Two 6.2 mm cables leave a motor side by side under a metal hood, and this piece closes the opening round them to IP40, against wire and grit of 1 mm and over; a separate clamp takes the pull. The cables lie 7 mm apart with their centres 4.2 mm above the flat seat, in an arch 14.9 mm wide at the foot, 7.9 mm high and 5.4 mm long, with 3° sides, R3.6 top corners and, in its roof, a groove 9 mm wide, 1.7 mm long and 1.2 mm deep that starts 2.2 mm from the front. Both cables are already connected at each inner end when it is fitted, their outer plugs go on after it, the metal near it can reach 95 °C, and 20,000 are used a year.

The piece must seal on cables that are already laid. It could be threaded on from their bare outer ends, but bores this tight would drag along the whole of both jackets. Each bore therefore has a slit 0.8 mm wide down to the seat, and the grommet is pushed over the laid cables from above.

Moulded nitrile rubber is soft enough to open at the slits and stands the warmth. The bores are 6.0 mm, 0.2 mm under the jackets, so they grip all round and leave 1.0 mm of rubber between them. Bores of 5.5 mm would be too tight: in section the grommet would have 61 mm² of rubber, and the arch has room for only 49 mm² round the two jackets. Rubber changes its shape but hardly its volume, so the hood would stand off its seat or force the rubber out at the ends. Bores of 6.0 mm leave 52 mm², still 3 mm² more than the room, but over a length of 5.4 mm this only bulges the rubber out by about 0.2 mm at each end, and the hood then thins the rubber over each jacket by a fifth, from 0.75 to 0.6 mm.

The outside is 0.05 mm larger than the arch at each side and on top, and the hood squeezes it as it is screwed down. A bead on the top fits the roof's groove and stops the grommet from sliding out with a cable. The mould parts through that bead, with the bores along the pull.

The part in build123d (millimetres):

```python
"""Grommet. Drawn as moulded: the hood squeezes it onto the jackets, against the flat seat at z = 0. The hood's front is y = 0."""

from math import hypot, radians, tan
from build123d import *

CORE_DRAFT = 3
CABLE_D, CABLE_PITCH, CABLE_H = 6.2, 7, 4.2  # at this height both jackets run 0.8 clear of the motor's steel body in front of the hood
GROMMET_W, GROMMET_H, GROMMET_R, GROMMET_L, GROMMET_SQUEEZE = 14.9, 7.9, 3.6, 5.4, 0.05
GROMMET_BORE, GROMMET_SLIT = CABLE_D - 0.2, 0.8  # a tighter bore leaves more rubber than the arch can hold; slit underneath, so that it goes over the laid cables
BEAD_W, BEAD_FROM, BEAD_L, BEAD_H = 9, 2.2, 1.7, 1.2


def lean(height, angle):
    return height * tan(radians(angle))


def rounded_outline(corners, z=0):
    """A closed sketch at height z through corners (x, y, radius)."""
    with BuildSketch(Plane.XY.offset(z)) as outline:
        Polygon(*[c[:2] for c in corners], align=None)
        for radius in sorted({c[2] for c in corners} - {0}):
            spots = [c[:2] for c in corners if c[2] == radius]
            fillet([v for v in outline.vertices() if any(hypot(v.X - x, v.Y - y) < 1e-4 for x, y in spots)], radius)
    return outline.sketch


def arch(width, height, radius, y=0):
    """An arch over both cables, so far behind the hood's front."""
    foot, top = width / 2, width / 2 - lean(height, CORE_DRAFT)
    return Plane.XZ.offset(-y) * rounded_outline([(-foot, 0, 0), (foot, 0, 0), (top, height, radius), (-top, height, radius)])


def grommet_bead():
    """The bead on the grommet's top, which the hood's groove holds."""
    with BuildPart() as bead:
        with BuildSketch(Plane.XY.offset(GROMMET_H - 0.8)):
            with Locations((0, BEAD_FROM + BEAD_L / 2)):
                Rectangle(BEAD_W, BEAD_L + 0.2)
        extrude(amount=BEAD_H + 0.8, taper=CORE_DRAFT)
    return bead.part


with BuildPart() as grommet:
    extrude(arch(GROMMET_W + 2 * GROMMET_SQUEEZE, GROMMET_H + GROMMET_SQUEEZE, GROMMET_R + GROMMET_SQUEEZE), GROMMET_L, dir=(0, 1, 0))
    add(grommet_bead())
    with BuildSketch(Plane.XZ):
        with Locations((0, CABLE_H)), GridLocations(CABLE_PITCH, 0, 2, 1):
            Circle(GROMMET_BORE / 2)
            Rectangle(GROMMET_SLIT, CABLE_H, align=(Align.CENTER, Align.MAX))
    extrude(amount=-GROMMET_L, mode=Mode.SUBTRACT)

result = grommet.part
```
